- Shields a rover's steering servo from rain above and from knocks by branches and walls.
- Datum: steering axis, at the underside of the block that carries the servo.
- The block is 28 mm wide and 8 high, from 18 mm ahead of the axis to 38 behind. Each side has M3 threads 8 mm ahead and 24 behind, at height 4.
- The servo is 20 mm wide. With its lugs it reaches from 17 mm ahead to 37 behind, and its top is at height 61.
- The servo's lead leaves to the rear.
- Neighbouring brackets stand 31 mm to either side.
- It must come off without disturbing the servo. 20 a year, no working load.

At 20 a year a hood should need no tool and no bending. An inverted channel of 6063-T6, 34 mm wide, 65 high and 3 thick, has the right section, but it is not a common stock size, and 1.1 m a year does not pay for a die. Unless a stockist has it, the same section is milled from 6061-T6 bar. Either is sawn to 56 mm, the block's length, which also covers the servo's lugs.

Inside it measures 28 mm, the same as the block, so its long legs may have to spring apart a little as it goes on; they then lie against the threads. The inside height of 62 mm leaves 1 mm above the servo, so a light knock on top goes into the legs.

Four holes of 3.4 mm, 4 mm above the lower edge, take the side screws. With these out, the hood lifts straight off. The rear end is open: the lead needs it, but spray can get in, so the servo itself must stand damp. Through an open front, a branch less than 28 mm thick could strike the servo as the rover drives ahead, so a 3 mm aluminium plate, 34 mm wide and 56 high, closes that end. The plate is welded to the roof only, so that the legs can still spring apart, and their ends back it up. It clears the servo's lugs by 1 mm, and ends 1 mm above the block: lower down it would lie hard against the block's front, and the side screws have only 0.2 mm of play to line up.

CAD program (CadQuery, mm):

```python
"""Servo hood."""

import cadquery as cq

CLEAR = {3: 3.4, 4: 4.5, 5: 5.5, 6: 6.6}
HEAD_W = 28
HEAD_Y = (-18, 38)
HEAD_T = 8
HOOD_T = 3
HOOD_H = 65
HOOD_FRONT_Z = HEAD_T + 1  # the front plate ends just above the block
HOOD_SCREW_YS = [-8, 24]


def both_sides(half):
    """An outline that is symmetric about its y axis."""
    return half + [(-x, y) for x, y in reversed(half)]


HOOD_SECTION = both_sides([(HEAD_W / 2, HOOD_H - HOOD_T), (HEAD_W / 2, 0), (HEAD_W / 2 + HOOD_T, 0), (HEAD_W / 2 + HOOD_T, HOOD_H)])

hood = cq.Workplane("XZ", origin=(0, HEAD_Y[0], 0)).polyline(HOOD_SECTION).close().extrude(-(HEAD_Y[1] - HEAD_Y[0]))

screw_holes = (
    cq.Workplane("YZ")
    .pushPoints([(y, HEAD_T / 2) for y in HOOD_SCREW_YS])
    .circle(CLEAR[3] / 2)
    .extrude(HEAD_W, both=True)
)

# front plate, welded to the roof only
front = cq.Workplane("XY").box(HEAD_W + 2 * HOOD_T, HOOD_T, HOOD_H - HOOD_FRONT_Z).translate(
    (0, HEAD_Y[0] - HOOD_T / 2, (HOOD_FRONT_Z + HOOD_H) / 2)
)

result = hood.cut(screw_holes).union(front)
```
